Finger and thumb turn this grip to tune one string of a ukulele, with a torque of about 70 N mm. It is fixed for good on a steel shaft, whose 4.5 mm stem ends in a shoulder, the datum; from there a knurled end, 3.5 mm in diameter, stands out 10 mm. The edge of the wooden head lies 4.6 mm behind the shoulder, and the head's back is 6 mm below the shaft's axis. The next grip on the same side is 38 mm away, centre to centre. Hands are often damp, and the instrument gets pushed into a case. Each instrument has four, so 8,000 are made a year.

A flattened oval gives the fingers leverage and no sharp edges: 17 mm wide, 6 mm thick and 15.5 mm long. At 17 mm, 70 N mm needs only 70 / 17 = 4 N on each edge. Neighbouring grips stay 21 mm apart.

It is ABS, moulded straight over the knurl, so the plastic fills the grooves and nothing needs gluing. The mould parts through the widest outline, and the oval's own curve gives the draft.

The oval runs thin toward the shoulder. There its half thickness is 1.70 mm, less than the knurl's radius of 1.75 mm, so the steel would break through. A hub, 5.5 mm in diameter and 4 mm long, puts a 1 mm wall round it. Past the shaft's end, 5.5 mm of solid plastic remains.

CAD program (FreeCAD, mm):

```python
"""Button. The origin is the centre of the full oval; the shaft's shoulder lies at Z = -7, and Z points away from the head."""

import FreeCAD as App
import Part
from FreeCAD import Vector

KNURL_D = 3.5
KNURL_L = 10
BUTTON, BUTTON_SEAT = (17, 6, 17), 7
BUTTON_HUB_D, BUTTON_HUB_L = 5.5, 4  # a wall round the knurl, where the oval runs thin

width, thick, length = BUTTON
seat = Vector(0, 0, -BUTTON_SEAT)

scale = App.Matrix()
scale.scale(width / 2, thick / 2, length / 2)
oval = Part.makeSphere(1).transformGeometry(scale)

below = Part.makeBox(2 * width, 2 * thick, length, seat - Vector(width, thick, length))
hub = Part.makeCylinder(BUTTON_HUB_D / 2, BUTTON_HUB_L, seat)
knurl = Part.makeCylinder(KNURL_D / 2, KNURL_L, seat)

button = oval.cut(below).fuse(hub)
button = button.cut(knurl)  # moulded over the shaft's knurl

result = button.removeSplitter()
Part.show(result)
```
